A scroll brooch needs a leaf-shaped ornament, 300 a year, to cover the middle of its flat 1.2 mm frame and to carry part of the load from a hook behind it. Measured up the middle line from the frame's lower edge and seen from behind, the frame's front has two round dimples, 1.1 mm wide and 0.325 mm deep, one 3.3 mm up on the line and one 19.3 mm up and 4.6 mm to the left, and a 1.5 mm wide slot runs through the frame from the edge to 2.1 mm up. The ornament must close the front of that slot and go on at least 3 mm below the edge, since the hook's 1.3 mm wire lies along its back there and can be tugged downwards with 5 N, and it may stand up to 3 mm forward of the frame.

The outline is free and lobed, which suits investment casting, and phosphor bronze casts, solders and gilds well. The feed goes on the top of the stalk, where the frame hides the mark.

The plate is 1 mm thick. Its middle is raised 1.1 mm in front and hollowed by the same amount behind, so the leaf looks full but the wall stays near 1 mm and the casting light. That makes 2.1 mm in all, within the 3 mm. Six shallow bumps, hollow behind, enliven the lobes.

Two pips, 0.3 mm high, drop into the frame's dimples and fix both place and angle during soldering. The flared foot reaches 3.7 mm below the frame's edge, so the hook's wire has a floor to be soldered to along its whole straight length. Front edges are rounded by 0.4 mm and the back ones by only 0.15 mm, which keeps the solder face wide.

The part in FreeCAD (millimetres):

```python
"""Leaf, lying face down: its back is at z = 0, and the frame's lower edge crosses the middle line at y = 3."""

import math

import FreeCAD as App
import Part
from FreeCAD import Vector

EDGE_ROUND = 0.15
LEAF_T, LEAF_ROUND, LOBE_ROUND = 1, 0.4, 0.5
LOBES = [[(2, 12), (4.6, 14.2), (6.4, 16.2), (6.5, 17.4), (6, 18.6)],
         [(6, 18.6), (5.9, 19.8), (4.8, 20.8), (4.4, 23), (3.4, 25)],
         [(3.4, 25), (3.6, 26.8), (2.7, 28.3), (1.4, 28.6), (0.5, 28.2)],
         [(0.5, 28.2), (-0.5, 29), (-1.6, 28.6), (-2.1, 27.3)],
         [(-2.1, 27.3), (-3.1, 26.3), (-3.3, 24.4)],
         [(-3.3, 24.4), (-5.2, 24), (-6, 22.6), (-5.9, 21)],
         [(-5.9, 21), (-6.2, 18.6), (-5.6, 16.6), (-4.2, 14), (-2, 12)]]
LEAF_FOOT = [(2, 4), (2.3, 2.6), (3.2, 0.9), (2.8, -0.3), (1.4, -0.7)]
BOWL_Y, BOWL_W, BOWL_L, BOWL_DEPTH = 20, 7.4, 11.5, 1.1
DIMPLES = [(-0.6, 27.4), (1.9, 26.8), (-4.9, 19), (-3.8, 15.9), (4.9, 17.2), (3.5, 15.2)]
DIMPLE_D, DIMPLE_DEPTH = 1.8, 0.15
PIPS, PIP_R, PIP_H = [(0, 6.3), (-4.6, 22.3)], 0.6, 0.3  # they place the leaf on the frame


def dome_radius(width, height):
    return (width**2 / 4 + height**2) / (2 * height)


def spline(points):
    curve = Part.BSplineCurve()
    curve.interpolate([Vector(*point) for point in points])
    return curve.toShape()


def line(start, end):
    return Part.LineSegment(Vector(*start), Vector(*end)).toShape()


def tangent_arc(start, tangent, end):
    """The arc from start to end that leaves start along the unit vector tangent."""
    chord = end - start
    length = chord.Length
    along = chord * (1 / length)
    middle = start + (tangent + along) * (length / (2 * (1 + tangent.dot(along))))
    return Part.Arc(start, middle, end).toShape()


def touch(edge, corner, reach, other, side):
    """The parameter, between corner and corner + reach, where a round against other leaves the edge."""
    near, far = corner, corner + reach
    for _ in range(40):
        u = (near + far) / 2
        normal = Vector(0, 0, side).cross(edge.tangentAt(u))
        centre = edge.valueAt(u) + normal * LOBE_ROUND
        if Part.Vertex(centre).distToShape(other)[0] < LOBE_ROUND:
            near = u
        else:
            far = u
    return (near + far) / 2


def rounded(edges):
    """The closed outline of the edges, with its corners rounded by LOBE_ROUND."""
    starts, ends = [0.0] * len(edges), [0.0] * len(edges)
    for i, edge in enumerate(edges):
        before = edges[i - 1]
        last, first = before.LastParameter, edge.FirstParameter
        side = math.copysign(1, before.tangentAt(last).cross(edge.tangentAt(first)).z)  # 1: turns left
        ends[i - 1] = touch(before, last, -3 * LOBE_ROUND, edge, side)
        starts[i] = touch(edge, first, 3 * LOBE_ROUND, before, side)
    trimmed = [edge.Curve.toShape(start, end) for edge, start, end in zip(edges, starts, ends)]
    outline = []
    for edge, after in zip(trimmed, trimmed[1:] + trimmed[:1]):
        last = edge.LastParameter
        arc = tangent_arc(edge.valueAt(last), edge.tangentAt(last), after.valueAt(after.FirstParameter))
        outline += [edge, arc]
    return Part.Wire(outline)


def edges_at(shape, z):
    """The edges that lie at the level z."""
    return [edge for edge in shape.Edges if all(abs(v.Z - z) < 1e-5 for v in edge.Vertexes)]


bowl_r, dimple_r = dome_radius(BOWL_W, BOWL_DEPTH), dome_radius(DIMPLE_D, DIMPLE_DEPTH)


def domes(z):
    """The bowl and the dimples, sunk below the level z."""
    centre = Vector(0, BOWL_Y, z + bowl_r - BOWL_DEPTH)
    tip = Vector(0, bowl_r * BOWL_L / BOWL_W, 0)
    ellipse = Part.Ellipse(centre + tip, centre + Vector(bowl_r, 0, 0), centre)
    half = Part.Wire([ellipse.toShape(0, math.pi), line(centre - tip, centre + tip)])
    bowl = Part.Face(half).revolve(centre, Vector(0, 1, 0), 360)
    dimples = [
        Part.makeSphere(dimple_r, Vector(x, y, z + dimple_r - DIMPLE_DEPTH), Vector(0, 1, 0))
        for x, y in DIMPLES
    ]
    above = Part.makeBox(50, 50, 50, Vector(-25, BOWL_Y - 25, z + EDGE_ROUND))
    return bowl.multiFuse(dimples).cut(above)


foot = [(-x, y) for x, y in LEAF_FOOT] + LEAF_FOOT[::-1]
outline = rounded(
    [spline(lobe) for lobe in LOBES]
    + [line(LOBES[-1][-1], foot[0]), spline(foot), line(foot[-1], LOBES[0][0])]
)

leaf = Part.Face(outline).extrude(Vector(0, 0, -LEAF_T))
leaf = leaf.makeFillet(LEAF_ROUND, edges_at(leaf, -LEAF_T))
leaf = leaf.makeFillet(EDGE_ROUND, edges_at(leaf, 0))

# hollow behind; raised on the front
leaf = leaf.fuse(domes(-LEAF_T)).cut(domes(0))

pips = [Part.makeSphere(PIP_R, Vector(x, y, PIP_H - PIP_R), Vector(0, 1, 0)) for x, y in PIPS]

result = leaf.multiFuse(pips)
Part.show(result)
```
